A black plush puppy needs a light mark on its chest. Heights are from the floor, and distances forward are from the axis of the front legs.

- The chest is rounded. Its foremost point is about 33 mm forward and 83 mm high. Six millimetres further back it is about 50 mm wide.
- Its two black side panels, with 3 mm pile, meet in a seam down the middle, which should not show here.
- The coat's lower edge is drawn in at 37.5 mm and must stay free.
- A loose bandana hangs over the chest, its point about 53 mm high, and the mark should still show below it.
- It is hugged, rubbed and wiped clean, and must not come off.
- 100,000 a year.

The patch lies on top of the coat and is sewn down round its edge. It covers the seam between the side panels, and those panels stay simple, with no light piece let into each.

It runs from about 47 to 81 mm high, so it keeps 9.5 mm clear of the drawn-in edge, and its lower edge still shows under the bandana. At its widest it is about 42 mm. The outline is one smooth closed curve, the same left and right, with no corner for a child to pick at.

The cloth is cream plush with a short, 2 mm pile. Longer pile would stand up in a lump on top of the 3 mm coat. Because the chest curves both ways, a plain flat piece would pucker, so the plush is cut with small darts, which are closed before it is sewn on.

The model, in build123d:

```python
"""Chest patch."""

import functools
import math
from bisect import bisect
from itertools import accumulate
from build123d import *

PILE = 3  # plush with its pile lying flat
SHORT_PILE = 2  # the patch's shorter plush
TUFT = 0.65  # the long pile lies in tufts
MUZZLE_SEAM_X = -57
MOUTH_Z = 136
MOUTH_SEAM_Z = MOUTH_Z - 2
TORSO = [(-33, -3, 3, 79, 87, 2), (-32, -13, 13, 64, 101, 2.1), (-27, -25, 25, 50, 114, 2.3), (-16, -36, 36, 42, 122, 2.6), (4, -44, 44, 40, 124, 3),
         (50, -46, 46, 39.5, 122, 3.2), (88, -45, 45, 39.5, 121, 3.3), (105, -41, 41, 42, 119, 3.2), (118, -31, 31, 50, 113, 2.8), (125, -15, 15, 65, 100, 2.3), (126, -3, 3, 78, 86, 2)]
BELLY = 1.4  # the lower half is so much fuller
MUZZLE = [(-88, -4, 4, 153, 161, 2), (-86.5, -15, 15, 141, 169, 2), (-81, -25, 25, 132, 175, 2.1), (-72, -30, 30, 128, 179, 2.1), (-61, -32, 32, 127, 180, 2),
          (-52, -32, 32, 125, 179, 2), (-42, -34, 34, 124, 176, 2), (-28, -36, 36, 126, 170, 2)]
CHIN = [(-84, -3, 3, 130, 135, 2), (-82, -10, 10, 126, 139, 2), (-74, -17, 17, 123, 143, 2), (-62, -20, 20, 121, 146, 2), (-50, -20, 20, 121, 147, 2), (-28, -18, 18, 122, 146, 2)]
FORELEG = [(20, -21, 21, -58.5, -16.5, 2), (34, -21, 21, -58.5, -16.5, 2), (40, -22, 22, -59, -16, 2), (52, -25, 24, -60, -15, 2.1), (66, -22, 27, -57, -13, 2.1), (82, -14, 31, -52, -13, 2.1), (97, -4, 32, -45, -14, 2), (107, 11, 17, -30, -24, 2)]
HAUNCH = [(20, 79.5, 120.5, -58, -17, 2), (34, 79.5, 120.5, -58, -17, 2), (40, 79, 120.5, -58, -17, 2), (52, 74, 119, -56, -15, 2.1), (66, 68, 117, -54, -13, 2.2), (84, 66, 115, -51, -13, 2.2), (98, 73, 109, -45, -14, 2), (107, 89, 95, -30, -24, 2)]
TAIL = [(88, 109, 115, -3, 3, 2), (93, 103, 125, -11, 11, 2), (106, 103, 137, -16, 16, 2), (122, 108, 142, -17, 17, 2), (140, 115, 147, -16, 16, 2), (154, 119, 146, -13, 13, 2), (163, 124, 142, -8, 8, 2), (166, 130, 136, -3, 3, 2)]
SKULL = [(98, -14, 18, -18, 18, 2), (108, -27, 29, -30, 30, 2.1), (117, -37, 32, -34, 34, 2.2), (126, -46, 35, -40, 40, 2.3), (140, -52, 40, -46, 46, 2.4), (158, -54, 43, -50, 50, 2.5), (177, -53, 43, -50, 50, 2.6),
         (196, -49, 37, -46, 46, 2.4), (211, -40, 26, -36, 36, 2.2), (221, -27, 12, -21, 21, 2), (224.3, -18, 3, -11, 11, 2), (225, -11, -4, -4, 4, 2)]
CHEST_PATCH = [(0, 47), (10, 49), (17, 56), (21, 67), (13, 78), (0, 81)]
EYE_AT = (-50, 24, 179)
EYE_D = 14
NOSE_AT = (-87.6, 0, 157)


def step_from(point, length, angle):
    return point[0] + length * math.cos(math.radians(angle)), point[1] + length * math.sin(math.radians(angle))


CASE_FLOOR = 56
BAY_X = (21, 79)
BAY_Y = 22.6
BOX_WALL = 1.6
BLOCK_X = (-10, 90)


def eased(rows, step):
    """Rows at even steps, on curves that pass through the given ones and never overshoot them."""
    spans = [math.hypot(b[0] - a[0], max(abs(v - u) for u, v in zip(a[1:5], b[1:5]))) for a, b in zip(rows, rows[1:])]
    rates = [[(v - u) / h for u, v in zip(a, b)] for a, b, h in zip(rows, rows[1:], spans)]
    slopes = [rates[0], *([2 * p * q / (p + q) if p * q > 0 else 0 for p, q in zip(a, b)] for a, b in zip(rates, rates[1:])), rates[-1]]
    starts = [0, *accumulate(spans)]
    count = max(round(starts[-1] / step), 6)
    out = []
    for i in range(count + 1):
        along = i * starts[-1] / count
        k = min(bisect(starts, along), len(spans)) - 1
        t, h = (along - starts[k]) / spans[k], spans[k]
        out.append([(1 + 2 * t) * (1 - t) ** 2 * a + t * (1 - t) ** 2 * h * p + t * t * (3 - 2 * t) * b + t * t * (t - 1) * h * q
                    for a, b, p, q in zip(rows[k], rows[k + 1], slopes[k], slopes[k + 1])])
    return out


def evened(line, count):
    """So many equal steps along a line of points."""
    run = [0, *accumulate((q - p).length for p, q in zip(line, line[1:]))]
    points = []
    for k in range(count + 1):
        along = run[-1] * k / count
        i = min(bisect(run, along), len(line) - 1) - 1
        points.append(line[i] + (line[i + 1] - line[i]) * ((along - run[i]) / (run[i + 1] - run[i])))
    return points


def shifted(grid, amount):
    """The grid moved outward, square to its surface, by amount(point)."""
    out = []
    for i, points in enumerate(grid):
        before, after = grid[max(i - 1, 0)], grid[min(i + 1, len(grid) - 1)]
        out.append([p + (points[(k + 1) % len(points)] - points[k - 1]).cross(after[k] - before[k]).normalized() * amount(p) for k, p in enumerate(points)])
    return out


def tufts(p):
    """The lie of the long pile: the same left and right, and trimmed round the eyes."""
    trimmed = min(1, (math.dist((p.X, abs(p.Y), p.Z), EYE_AT) / (1.5 * EYE_D)) ** 2)
    return TUFT * trimmed * (math.sin(0.34 * p.X + 1.2 * math.sin(0.17 * p.Z)) * math.cos(0.28 * p.Y)
                             + math.sin(0.31 * p.Z + 1.2 * math.sin(0.18 * p.X) + math.cos(0.2 * p.Y)) * math.cos(0.15 * p.X))


def roughened(grid, relief):
    """The grid with its relief, which dies out toward both ends."""
    calm = [min(1, i / 3, (len(grid) - 1 - i) / 3) for i in range(len(grid))]
    return [[p + (q - p) * share for p, q in zip(plain, rough)] for plain, rough, share in zip(grid, shifted(grid, relief), calm)]


def lofted(grid):
    return Solid.make_loft([Wire([Edge.make_spline(points, periodic=True, parameters=list(range(len(points) + 1)))]) for points in grid])


def ring_plane(points):
    count = len(points)
    return Plane(sum(points, Vector()) / count, z_dir=(points[0] - points[count // 2]).cross(points[count // 4] - points[-count // 4]))


def flattened(points):
    plane = ring_plane(points)
    return [p - plane.z_dir * (p - plane.origin).dot(plane.z_dir) for p in points]


def closed(grid):
    """The grid with a small, flat ring at each end, on the dome that the next two rings begin."""
    for end, inward in ((0, 1), (-1, -1)):
        first, second = ring_plane(grid[end + inward]), ring_plane(grid[end + 2 * inward])
        top = first.origin + first.z_dir * (first.origin - second.origin).dot(first.z_dir) * 0.3
        grid[end] = [top + (p - first.origin) * 0.3 for p in flattened(grid[end + inward])]
    return grid


def within(rows, axis, belly=0.0):
    """The test whether a point lies in the body through these rows."""
    table = eased(rows, 0.4)
    levels = [row[0] for row in table]

    def test(x, y, z):
        at, a, b = (x, y, z) if axis == "x" else (z, x, y)
        if not levels[0] < at < levels[-1]:
            return False
        _, a0, a1, b0, b1, n = table[bisect(levels, at)]
        u, v = (2 * a - a0 - a1) / (a1 - a0), (2 * b - b0 - b1) / (b1 - b0)
        n += belly * (n - 2) * (v < 0)
        return abs(u) ** n + abs(v) ** n < 1
    return test


def blended(bodies, centre, x_span, z_span, counts, tilt=0, ease=5):
    """A grid over these bodies and their mirror images, seen from a centre (x, z) and eased as cloth lies over their creases.
    counts: its rings, and its steps round half a ring; tilt leans their axis back."""
    def inside(way, reach):
        x, y, z = centre[0] + way[0] * reach, -way[1] * reach, centre[1] + way[2] * reach
        return x_span[0] < x < x_span[1] and z_span[0] < z < z_span[1] and any(body(x, y, z) for body in bodies)

    def surface(rise, turn):
        x, z = step_from(step_from((0, 0), math.sin(rise) * math.cos(turn), -tilt), -math.cos(rise), 90 - tilt)
        way = (x, math.sin(rise) * math.sin(turn), z)
        reach = next(r for r in range(96, -1, -3) if inside(way, r))
        for k in range(1, 8):
            reach += 3 / 2 ** k * inside(way, reach + 3 / 2 ** k)
        return Vector(centre[0], 0, centre[1]) + Vector(way) * reach

    rings, steps = counts
    meridians = [evened([surface(math.radians(rise), math.pi * k / steps) for rise in range(1, 180, 2)], rings) for k in range(steps + 1)]
    halves = [evened(half, steps) for half in zip(*meridians)]
    grid = [[*half[steps // 2:], *(Vector(p.X, -p.Y, p.Z) for p in half[-2:0:-1]), *half[:steps // 2]] for half in halves]
    for _ in range(ease):
        grid[1:-1] = [[p / 2 + (below[k] + above[k] + points[k - 1] + points[k + 1 - len(points)]) / 8 for k, p in enumerate(points)] for below, points, above in zip(grid, grid[1:], grid[2:])]
        closed(grid)
    return grid


def between(x=(-300, 300), y=(-300, 300), z=(-300, 300)):
    """The block between these bounds."""
    (x0, x1), (y0, y1), (z0, z1) = sorted(x), sorted(y), sorted(z)
    return Solid.make_box(x1 - x0, y1 - y0, z1 - z0, Plane((x0, y0, z0)))


def front_outline(half):
    """A smooth face in the y-z plane, from the right half of its outline."""
    points = [*half, *((-y, z) for y, z in half[-2:0:-1])]
    return Face(Wire([Edge.make_spline([(0, y, z) for y, z in points], periodic=True)]))


def through(face, way):
    """The prism of a face, through everything."""
    return Solid.extrude(face.translate(Vector(way) * -300), Vector(way) * 600)


CUT, KEEP = Mode.SUBTRACT, Mode.INTERSECT


def lip_seam(p):
    """The seam that runs down from the nose, and the mouth."""
    return -1.1 * math.exp(-(p.Y / 3.2) ** 2 - ((p.Z - MOUTH_Z - 6) / 9) ** 2) - 1.2 * math.exp(-((p.Z - MOUTH_SEAM_Z) / 3) ** 2 - ((p.X - NOSE_AT[0]) / 22) ** 4)


def cheek_tufts(p):
    """The pile is short on the muzzle."""
    return tufts(p) * min(max((p.X - MUZZLE_SEAM_X - 6) / 14, 0), 1)


def within_hem(x, y, z):
    """Where the coat is drawn down round the battery box."""
    return z < CASE_FLOOR and any(x0 - PILE < x < x1 + PILE and -y < half + PILE for (x0, x1), half in ((BAY_X, BAY_Y + BOX_WALL), (BLOCK_X, BAY_Y - 2)))


@functools.cache
def coat(part):
    """The grid of a part of the coat where several forms run together."""
    body, head, snout, chin = within(TORSO, "x", BELLY), within(SKULL, "z"), within(MUZZLE, "x"), within(CHIN, "x")
    if part == "shoulder":
        return roughened(blended([body, within(FORELEG, "z"), head, within_hem], (4, 80), (-60, 62), (24, 136), (64, 56)), tufts)
    if part == "haunch":
        return roughened(blended([body, within(HAUNCH, "z"), within_hem], (80, 80), (38, 140), (24, 136), (62, 56), tilt=55), tufts)
    if part == "tail":
        return roughened(blended([body, within(TAIL, "z")], (113, 101), (88, 160), (76, 180), (60, 26), tilt=17), tufts)
    if part == "cheeks":
        return roughened(blended([head, snout, chin, body], (-12, 134), (-68, 6), (94, 194), (56, 48)), cheek_tufts)
    return roughened(blended([snout, chin], (-66, 150), (-99, -45), (110, 190), (34, 32), tilt=90, ease=6), lip_seam)


@functools.cache
def coat_last(part, grow=0.0):
    return lofted(closed(shifted(coat(part), lambda p: grow)))


def panel(outer, inner, *trims):
    with BuildPart() as cloth:
        add(outer)
        for trim in trims:
            add(trim, mode=KEEP)
        add(inner, mode=CUT)
    return cloth.part


result = panel(coat_last('shoulder', SHORT_PILE), coat_last('shoulder'), through(front_outline(CHEST_PATCH), (1, 0, 0)), between(x=(-60, -15)))
```
